- Holds at least 0.4 litre of silica gel on the floor of a vacuum chamber, below the shelves.
- Datum: middle of the chamber's front opening; y back, z up; mm.
- The floor is a trough of R345, lowest at z -119 in front and rising 0.6° to the back wall at y 210. In the lower rear corner, ribs fill a triangle 26 x 26.
- Port fittings stick in from both sides and leave 194 between them, from z -94 up. The lowest shelf can sit at z -65.
- It slides out through the front by hand, full, and is emptied and washed in mild detergent.
- Vacuum, water vapour, 5 to 40 °C. The pressure is equal on both sides, so it bears only the gel, about 0.3 kg.
- 3,000 a year.

With so little load this is a matter of fitting the room. I take 158 x 194 over the rim and 24 high. The inside is 149 x 185 at the top and 22 deep, which gives about 0.57 litre to the brim, so 0.4 doesn't spill when the tray is pulled.

The ribs in the rear corner shape the walls. An upright rear wall at this length would run into them. Walls sloping at 10°, with a lower edge rounded by 8 outside, just clear them, while the rim reaches over. The rounded edges also ride on the curved floor, so the tray can't rock on a sharp corner.

Polypropylene stands the detergent and slides easily. The wall is 2 thick, with a flat rim that stiffens it and gives the fingers a hold. The slope is ample draft, so a two-plate mould parted at the rim makes it.

The part in FreeCAD (millimetres):

```python
"""Tray, drawn level about the middle of its underside, y back and z up.

In the chamber that point stands at y 105, z -111.5, and the tray tilts 0.6° with the floor.
"""

import math

import FreeCAD as App
import Part
from FreeCAD import Vector

DRAFT = 1
TRAY_W, TRAY_L, TRAY_H, TRAY_T, TRAY_RIM, TRAY_SLOPE, TRAY_R, TRAY_BLEND = 158, 194, 24, 2, 4.5, 10, 16, 8


def outline(inset, z):
    """The tray's rounded outline at height z, drawn in by inset."""
    radius = TRAY_R + TRAY_RIM
    x, y = TRAY_W / 2 - radius, TRAY_L / 2 - radius
    corners = [(x, y, 0), (-x, y, 90), (-x, -y, 180), (x, -y, 270)]
    arcs = [
        Part.makeCircle(radius - inset, Vector(cx, cy, z), Vector(0, 0, 1), angle, angle + 90)
        for cx, cy, angle in corners
    ]
    edges = []
    for arc, following in zip(arcs, arcs[1:] + arcs[:1]):
        edges += [arc, Part.makeLine(arc.Vertexes[-1].Point, following.Vertexes[0].Point)]
    return Part.Wire(edges)


def tapered(inset, depth, angle):
    """A solid from the top of the tray down by depth, narrowing by angle."""
    bottom = outline(inset + depth * math.tan(math.radians(angle)), TRAY_H - depth)
    return Part.makeLoft([bottom, outline(inset, TRAY_H)], True, True)


def pan(inset):
    """The tray below its rim, drawn in by inset."""
    depth = TRAY_H - TRAY_T + TRAY_RIM - inset
    solid = tapered(inset, depth, TRAY_SLOPE)
    floor_edges = [e for e in solid.Edges if e.CenterOfMass.z < TRAY_H - depth + 0.01]
    return solid.makeFillet(TRAY_BLEND + TRAY_RIM - TRAY_T - inset, floor_edges)


tray = tapered(0, TRAY_T, DRAFT)
tray = tray.fuse(pan(TRAY_RIM - TRAY_T)).removeSplitter()
tray = tray.cut(pan(TRAY_RIM)).removeSplitter()

result = tray
Part.show(result)
```
